Inside the control bay, 25 mm of mineral wool must be held against the tunnel's hot wall (about 300 °C). Design the panel that holds it.

Datum: the wall's outer face, at the middle of the lower heater row, seen from the bay; mm.
- Twelve heater tubes, 12 diameter, at x = ±55, ±165 and ±275, heights 0 and 117. They end 28.6 from the wall, with live terminals beyond, and slide 7 outward when hot.
- Two 5 mm probes at x = ±18, height 117, each held by an M4 screw 19 below it.
- A disc thermostat that reads this panel's temperature: M4 screws at x = −130 and −90, height 58.
- Pilot holes in the wall for 3.5 mm screws: x = −330, 0 and 330, heights −84 and 155.
- Frame screws with 13 mm heads at x = ±385, height 0, must stay reachable.
- Air openings below −106; bay roof at 181.

600 a year.

The tubes end 28.6 mm from the wall and their terminals must stay outside, so the panel has 3.6 mm of room over the wool. A shallow pan of 0.61 mm grade 430 stainless, laser-cut and bent, stands 25.6 mm deep and leaves exactly the slab's 25 mm inside.

Its long edges turn back to the wall and then outward by 15 mm, which makes a flat flange for the six screws. The short edges only turn back, to within 0.6 mm of the wall, and shut in the ends of the wool. The pan is 750 mm long, so it ends 3.5 mm short of the frame screws' heads, and the frame can be released with the wool in place.

Heater holes are 13 mm, so the tubes slide as they grow; probe holes are 6 mm. Sheet this thin holds no M4 thread. Four 6 mm holes therefore take blind rivet nuts, two for the probes and two for the thermostat, which sits directly on the metal it has to read.

The model, in CadQuery:

```python
"""Insulating panel, drawn as seen from the tunnel, so x runs opposite to the brief's.

The lower heater row is at y = 175. The face toward the bay is on z = 0, and the wall at z = 25.61.
"""

import cadquery as cq

SKIN = 0.61
CLEAR = 4.5
TAB = 15
FLOOR_Z = 112
WOOL = 25
JACKET_L, JACKET_ZS = 750, (FLOOR_Z - 13, 322)  # insulating panels
HEATER_D, HEATER_PITCH, HEATERS, BANK_ZS, HEATER_EAR = 12, 110, 6, (175, 292), 19
PROBE_D = 5
PROBE_XS = (-18, 18)
RUN_ON_AT, RUN_ON_PITCH = (-110, 233), 40  # the fans' thermostat on the insulating panel
SIDES = (-1, 1)
HEATER_XS = [HEATER_PITCH * (k - (HEATERS - 1) / 2) for k in range(HEATERS)]
HEATER_SPOTS = [(x, z) for z in BANK_ZS for x in HEATER_XS]
PROBE_SPOTS = [(x, BANK_ZS[1]) for x in PROBE_XS]
PROBE_SCREWS = [(x, z - HEATER_EAR) for x, z in PROBE_SPOTS]
FRONT_SCREWS = PROBE_SCREWS + [(RUN_ON_AT[0] + s * RUN_ON_PITCH / 2, RUN_ON_AT[1]) for s in SIDES]
ROW_XS = (-330, 0, 330)
LOW_SCREWS, HIGH_SCREWS = ([(x, z) for x in ROW_XS] for z in (JACKET_ZS[0] - 8, JACKET_ZS[1] + 8))


def holes(d, spots):
    """Round holes through the panel."""
    return cq.Workplane("XY").pushPoints(spots).circle(d / 2).extrude(2 * WOOL, both=True)


t = SKIN
half_l = JACKET_L / 2
half_w = (JACKET_ZS[1] - JACKET_ZS[0]) / 2
middle = sum(JACKET_ZS) / 2

# sheet with plain flanges at its two ends
ends = (
    cq.Workplane("XZ")
    .moveTo(0, 0)
    .lineTo(half_l - 2 * t, 0)
    .tangentArcPoint((2 * t, 2 * t))
    .lineTo(half_l, WOOL)
    .lineTo(half_l - t, WOOL)
    .lineTo(half_l - t, 2 * t)
    .tangentArcPoint((-t, -t))
    .lineTo(0, t)
    .close()
    .extrude(half_w - 2 * t, both=True)
    .mirror("YZ", union=True)
)

# sheet with hat flanges along its two long edges
hats = (
    cq.Workplane("YZ")
    .moveTo(0, 0)
    .lineTo(half_w - 2 * t, 0)
    .tangentArcPoint((2 * t, 2 * t))
    .lineTo(half_w, WOOL - t)
    .tangentArcPoint((t, t))
    .lineTo(half_w + TAB, WOOL)
    .lineTo(half_w + TAB, WOOL + t)
    .lineTo(half_w + t, WOOL + t)
    .tangentArcPoint((-2 * t, -2 * t))
    .lineTo(half_w - t, 2 * t)
    .tangentArcPoint((-t, -t))
    .lineTo(0, t)
    .close()
    .extrude(half_l - 2 * t, both=True)
    .mirror("XZ", union=True)
)

panel = (
    ends.union(hats)
    .translate((0, middle, 0))
    .cut(holes(CLEAR, LOW_SCREWS + HIGH_SCREWS))
    .cut(holes(HEATER_D + 1, HEATER_SPOTS))
    .cut(holes(6, [(-x, z) for x, z in FRONT_SCREWS]))
    .cut(holes(PROBE_D + 1, PROBE_SPOTS))
)

result = panel
```
